A finger guard for a 40 mm fan consists of two wire rings and this part, which carries them and fixes the guard to the front face of the plate that has the fan on its back. Measure from the fan's axis and that face. The rings are of 1 mm wire: one of 6 mm mean radius with its centreline 9.05 mm ahead, the other of 13.7 mm radius, 5.1 mm ahead. Two M3 screws with 5.7 mm heads, at opposite corners of a 32 mm square, hold fan and guard together. The guard rises through a round opening 38.1 mm across at its narrowest, and nothing may stand more than 11 mm ahead of the face. It must block little air, and bear a finger's push in indoor air. 30,000 are needed a year.

One steel wire of 1 mm makes the whole part, so there is nothing to join but the rings and the wire's own ends. It is formed on a CNC bender into four equal quarters, each a V spoke and an eye. Two eyes go under the screw heads; the other two rest on the face.

The eyes are bent to leave room for an M3 screw, and the 5.7 mm head covers them. From each eye the wire runs inward, then rises at 16.7 mm radius, well inside the opening. The legs climb toward the axis and turn back at about 6.6 mm radius.

There the small ring lies on their front and the large ring behind them. The wires touch, or come within about 0.1 mm that the electrodes close, as resistance welding needs. Mild steel S235 bends and welds easily, and is chrome plated after welding so that the joints are covered too.

The model, in CadQuery:

```python
"""Guard spokes. The fan's axis is y, with the front toward -y; the face that the eyes lie on is at y = -0.9."""

from math import sqrt, tan
import cadquery as cq

FAN_HOLES = 32
PLATE_Y = 0.9
WIRE = 1
APEX, KNEE, KNEE_Y, DOME, EYE_R = 4.6, 13.9, -6.2, 0.38, 2.2
GUARD_Y = -PLATE_Y - WIRE / 2


def guard_corners():
    """One wire makes four V spokes and four eyes: (point, bend radius), about the fan's axis."""
    reach, corners = FAN_HOLES / 2 + EYE_R / sqrt(2), []
    side = EYE_R / sqrt(2)
    spoke = [((-reach + side, GUARD_Y, reach + side), 2), ((APEX - KNEE, GUARD_Y, KNEE), 1.5), ((APEX - KNEE, KNEE_Y, KNEE), 1.5)]
    spoke += [((0, KNEE_Y - DOME * (KNEE - APEX), APEX), 4.5)] + [((-x, y, z), r) for (x, y, z), r in reversed(spoke)]
    for quarter in range(4):
        corners += [(cq.Vector(*p), r) for p, r in spoke]
        spoke = [((z, y, -x), r) for (x, y, z), r in spoke]
    (a, _), (b, _) = corners[:2]
    return [(a + (b - a) * 0.51, 0), *corners[1:], corners[0], (a + (b - a) * 0.49, 0)]


corners = guard_corners()
edges = []
last = corners[0][0]
for (a, _), (p, r), (b, _) in zip(corners, corners[1:], corners[2:]):
    u, v = (p - a).normalized(), (b - p).normalized()
    cut = r * tan(u.getAngle(v) / 2)
    start, end = p - u * cut, p + v * cut
    edges += [cq.Edge.makeLine(last, start), cq.Edge.makeTangentArc(start, u, end)]
    last = end
edges.append(cq.Edge.makeLine(last, corners[-1][0]))
path = cq.Wire.assembleEdges(edges)

spokes = (
    cq.Workplane(cq.Plane(origin=corners[0][0], normal=corners[1][0] - corners[0][0]))
    .circle(WIRE / 2)
    .sweep(path, transition="transformed")
)

result = spokes
```
